- Closes the underside of a drone's motor pod and carries what is mounted there.
- Datum: pod axis; x points away from the hub. The pod leans, so its hub side is lowest.
- Pod: rim about 71 mm across, room inside 66 mm; four M3 threads on a 29.5 mm radius, at 45 degrees to x.
- Motor controller on the inner face: 58 mm across, M3 threads at (0, ±22), flat base on a soft thermal pad, both cut away round the lamp's nut (14 mm across) and the four cover screws (10 mm across). It loses up to 16 W, which must leave through the cover.
- Lamp on the outer face: M6 stem at (-26, 0), flange 22 mm across.
- Spray nozzle holder on the outer face: M3 threads at (0, ±6), under the controller; 0.1 kg, 2 N at 2 g.
- Spray mist and rinsing water outside; condensation must drain.
- 2,400 a year.

Heat decides the material: 16 W has to cross this plate into the rotor's wash, so it is aluminium and has no vents. A flat 70 mm disc of 5052 does the job. I laser-cut it with most of its holes, which needs no tooling, and anodise it.

The nozzle holder's screws lie under the controller, so their heads must be sunk or the pad won't lie flat. An M3 countersink goes 1.7 mm deep. In 2.5 mm sheet that leaves 0.8 mm of straight hole under the head; in 1.5 mm sheet the head would break through.

The drain is a 3 mm hole at (-27.5, 14), on the low side. It lies 14 mm from the lamp's axis, which clears the lamp's flange by 1.6 mm, and just outside the controller's edge, so nothing covers it. The other holes are 3.4 mm for M3 and 6.4 mm for the lamp.

CAD program (CadQuery, mm):

```python
"""Pod cover."""

import math
import cadquery as cq


def sin(angle):
    return math.sin(math.radians(angle))


def cos(angle):
    return math.cos(math.radians(angle))


def polar(radius, angle):
    return radius * cos(angle), radius * sin(angle)


CLEAR = {3: 3.4, 4: 4.5, 5: 5.5}  # ISO 273 medium
COVER_D, COVER_T, WEEP, WEEP_D = 70, 2.5, (-27.5, 14), 3  # the one opening is a weep hole on the low side, clear of the lamp's flange
COVER_SCREWS = [polar(29.5, a) for a in (45, 135, 225, 315)]
ESC_SCREWS = [(0, 22), (0, -22)]
LAMP_X = -26
HANGER_SCREWS = [(0, 6), (0, -6)]  # two, so that the nozzle holder can't turn
LAMP_THREAD = 6
SUNK_HEAD = 6.72  # ISO 10642 M3


def make_pod_cover():
    return (
        cq.Workplane("XY")
        .circle(COVER_D / 2)
        .extrude(COVER_T)
        .faces(">Z")
        .workplane(origin=(0, 0, COVER_T))
        .pushPoints(COVER_SCREWS + ESC_SCREWS)
        .hole(CLEAR[3])
        .pushPoints([(LAMP_X, 0)])
        .hole(LAMP_THREAD + 0.4)
        .pushPoints([WEEP])
        .hole(WEEP_D)
        .pushPoints(HANGER_SCREWS)
        .cskHole(CLEAR[3], SUNK_HEAD, 90)
    )


result = make_pod_cover()
```
